Between a lithium pouch cell and the circuit board above it, in a small flying toy, something must stop the cell from rattling and still let it swell. It also keeps cell and board together while the wired set is handled before it goes into the housing.

Take the cell's centre, on its top face, as the datum. The board's underside is 5.0 mm above. The cell weighs 6 g, is 17 mm wide, and keeps its full 7.5 mm thickness from x = −12.5 to +8 mm. It may swell by a tenth in age. A charge socket hangs from the board at x below −7.5 mm and a switch at x above 8.7 mm. Leave the edges of the board free for wires. Yearly need: 200,000.

Soft EVA foam, cut from strip with adhesive on both faces, does both jobs in one stroke of a steel-rule die. The adhesive holds the cell to the board until the housing takes over.

The pad is 5.5 mm thick when free. In the 5.0 mm gap it is squeezed by 0.5 mm, or 9%, which keeps a light push on the cell. A swelling of 0.75 mm narrows the gap to 4.25 mm and the squeeze rises to 23%, which foam still bears without a hard spot on the pouch.

In plan it is 12 x 7 mm. That keeps it on the cell's full-height part, 1.5 mm from the socket and 2.7 mm from the switch. The corners have a radius of 1 mm.

The model, in CadQuery:

```python
"""Foam pad."""

import cadquery as cq

PAD_SIZE, PAD_CORNER = (12, 7, 5.5), 1  # free size, in a gap of 5; it leaves the cell room to swell


def make_pad():
    return (
        cq.Workplane("XY")
        .box(*PAD_SIZE, centered=(True, True, False))
        .edges("|Z")
        .fillet(PAD_CORNER)
    )


result = make_pad()
```
